- Fixed core of a brushless outrunner on a quadcopter's arm. Heights in mm from the arm's top face.
- Four M3 screws come up through the arm on a 19 mm circle; their tips reach 4.5 high.
- Two bearings, 5 x 11 x 5, stand at 3 to 8 and 10 to 15 and carry the rotor.
- Propeller thrust, 22 N upward, arrives at the lower bearing's inner ring. A 7 mm washer turns just below that bearing.
- The wound stator has a 13.54 bore from 8 to 15 and is glued on. Its winding hangs down to 5.7. It reacts 0.3 N m.
- The rotor's magnets run 0.2 from the stator at 23,000 rpm.
- Three leads, 2.2 thick at 2.3 pitch, leave side by side along the arm between two of the screws.
- Outdoor air; 8,000 a year.

With a 0.2 mm air gap, the stator and both bearings must share one axis. I turn the 13.5 mm column and both bearing seats in a single chucking from 7075-T6 bar, then mill the legs, tap them and anodise with the bore and the column masked. A coat of 10 µm would close each bearing seat by about 0.01 mm, and raise the interference from 0.015 to 0.025 mm.

A shoulder 2 mm thick, with a 9.8 mm bore, separates the bearings. They are pressed in from opposite ends, with 0.015 mm of interference. Thrust pushes the lower bearing up against the shoulder, so the press fit doesn't carry it. The lower seat runs on down to the arm and leaves room for the turning washer.

The column's wall round the upper bearing is 1.26 mm. The column is 0.04 mm smaller than the stator's bore, which leaves the glue a gap of 0.02 mm all round.

Four legs, 5.5 mm wide and 5 mm high, reach the screws. That takes the full 4.5 mm of thread and stays 0.7 mm below the winding. The leads pass between two legs.

CAD program (OpenSCAD, mm):

```openscad
// Motor base.

$fn = 96;
eps = 0.01;

MOTOR_PCD = 19;
LEG_H = 5;
LEG_D = 5.5;
BASE_HUB_D = 15;
COLUMN_D = 13.5;
BEARING_D = 11;
BEARING_W = 5;
BEARING_ZS = [3, 10];
SHOULDER_D = 9.8;
BEARING_PRESS = 0.015;
BEARING_SEAT_D = BEARING_D - BEARING_PRESS;
STATOR_H = 7;
STATOR_Z = 8;
STATOR_TOP = STATOR_Z + STATOR_H;

// Four legs round a hub; the leads leave between two of them.
module base_plan() {
    offset(r = -2.6) offset(delta = 2.6) {
        circle(d = BASE_HUB_D + 1);
        for (a = [45, 135])
            rotate(a) hull()
                for (x = [-1, 1])
                    translate([x * MOTOR_PCD / 2, 0]) circle(d = LEG_D);
    }
}

lower = BEARING_ZS[0];
upper = BEARING_ZS[1];
seat = BEARING_SEAT_D / 2;
shoulder = SHOULDER_D / 2;
column = COLUMN_D / 2;

difference() {
    union() {
        linear_extrude(LEG_H) base_plan();
        rotate_extrude()
            polygon([
                [0, LEG_H - eps], [BASE_HUB_D / 2, LEG_H - eps],
                [BASE_HUB_D / 2, STATOR_Z], [column, STATOR_Z],
                [column, STATOR_TOP - 0.3], [column - 0.3, STATOR_TOP],
                [0, STATOR_TOP]
            ]);
    }

    rotate_extrude()
        polygon([
            [0, -eps], [seat + 0.3, -eps], [seat + 0.3, 0], [seat, 0.3],
            [seat, lower + BEARING_W], [shoulder, lower + BEARING_W],
            [shoulder, upper], [seat, upper],
            [seat, STATOR_TOP - 0.3], [seat + 0.3, STATOR_TOP],
            [seat + 0.3, STATOR_TOP + eps], [0, STATOR_TOP + eps]
        ]);

    for (a = [45 : 90 : 315])
        rotate(a) translate([MOTOR_PCD / 2, 0, -eps])
            cylinder(r = 1.5, h = LEG_H + 2 * eps);  // M3
}
```
